A ten-pole servo motor has a stator of twelve separate teeth, each wound before the ring is closed. Design the sheet from which each tooth is stacked.

- Twelve stacks form a ring 36.05 mm across, which a frame of 36.00 mm bore is shrunk over.
- The rotor inside measures 21.2 mm over its band.
- Stack length about 20 mm. Each tooth carries 84 µWb at peak, and half of it returns each way through the ring. The field alternates at up to 500 Hz.
- Each tooth holds 106 turns of 0.25 mm wire, with 0.15 mm paper between wire and steel.
- Neighbouring stacks must slide together lengthwise and stay joined until the frame is on.
- Sheets must hold together as a stack without a separate operation.
- 684 sheets a motor, 41 million a year.

At 500 Hz solid steel would heat badly, so the sheet is 0.35 mm M270-35A; 57 layers make 19.95 mm. Forty-one million a year calls for a high-speed progressive die that also stacks the sheets.

The tooth is 2.6 mm wide: 84 µWb / (2.6 × 19.95 mm²) = 1.6 T, which leaves the rest of the slot to copper. The yoke is 1.98 mm deep and carries about 1.1 T. The bore of 21.8 mm leaves 0.3 mm of air over the rotor, and slots open 2 mm wide between the tooth tips.

Two half-sheared pegs, 1 mm across and 0.2 mm high, lock each sheet into the next. At one end of the yoke a round tongue of 0.44 mm radius has its centre 0.25 mm beyond the joint. It therefore hooks in the next segment's groove, yet slides in lengthwise.

With pegs on every sheet, the die would also lock each stack to the one before it. So one sheet in 57, the end sheet whose pegs would stand proud of the stack, has two 1 mm holes pierced right through in their place. The next sheet's pegs fill 0.2 mm of each hole and leave 0.35 - 0.2 = 0.15 mm free. The winding's plastic former on that end has pits for pegs, which no longer place it; its designer is asked for two pegs instead, 0.96 mm across and 0.1 mm high.

The model builds both sheets; its result is the common one, with pegs.

The model, in CadQuery:

```python
"""Stator lamination."""

from math import cos, radians, sin
import cadquery as cq

FRAME_BORE = 36
SLOTS = 12
SHEET_T = 0.35
SHRINK_FIT = 0.05  # 80 K of warming take 0.033 of it, so the frame is bored to JS6 and the closed ring is gauged to 0.01 each way
STATOR_R, YOKE_R, TIP_R, BORE_R = (FRAME_BORE + SHRINK_FIT) / 2, 16.05, 11.55, 10.9
TOOTH_W, SLOT_OPENING = 2.6, 2
LOCK_R, LOCK_AT, LOCK_REACH = 0.45, 17.1, 0.25  # the tongue's head lies beyond the joint, so it hooks in its groove
INTERLOCKS, INTERLOCK_D, INTERLOCK_H = (12.8, 15.2), 1, 0.2  # half-sheared pegs join the sheets in the die


def polar(r, angle):
    return r * cos(radians(angle)), r * sin(radians(angle))


def ring(outer_r, inner_r, arc):
    """The part of an annulus that lies about +X."""
    return (
        cq.Workplane("XY")
        .moveTo(*polar(inner_r, -arc / 2))
        .lineTo(*polar(outer_r, -arc / 2))
        .threePointArc((outer_r, 0), polar(outer_r, arc / 2))
        .lineTo(*polar(inner_r, arc / 2))
        .threePointArc((inner_r, 0), polar(inner_r, -arc / 2))
        .close()
        .extrude(SHEET_T)
    )


def segment():
    """One tooth with its piece of yoke, about +X; a round-headed tongue at one end slides into the next segment and locks there."""
    pitch = 360 / SLOTS
    body = ring(TIP_R, BORE_R, pitch)
    opening = cq.Workplane("XY").moveTo(TIP_R, 0).rect(4, SLOT_OPENING).extrude(SHEET_T)
    for way in (1, -1):
        body = body.cut(opening.rotate((0, 0, 0), (0, 0, 1), way * pitch / 2))

    tooth = (
        cq.Workplane("XY")
        .moveTo((TIP_R + YOKE_R) / 2, 0)
        .rect(YOKE_R - TIP_R + 0.6, TOOTH_W)
        .extrude(SHEET_T)
    )
    tongue = (
        cq.Workplane("XY")
        .moveTo(LOCK_AT, LOCK_REACH)
        .circle(LOCK_R - 0.01)
        .extrude(SHEET_T)
        .rotate((0, 0, 0), (0, 0, 1), pitch / 2)
    )
    groove = (
        cq.Workplane("XY")
        .moveTo(LOCK_AT, LOCK_REACH)
        .circle(LOCK_R)
        .extrude(SHEET_T)
        .rotate((0, 0, 0), (0, 0, 1), -pitch / 2)
    )
    return body.union(ring(STATOR_R, YOKE_R, pitch)).union(tooth).union(tongue).cut(groove)


def pegs(height):
    return (
        cq.Workplane("XY")
        .pushPoints([(x, 0) for x in INTERLOCKS])
        .circle(INTERLOCK_D / 2)
        .extrude(height)
    )


result = segment().union(pegs(SHEET_T + INTERLOCK_H)).cut(pegs(INTERLOCK_H))
```
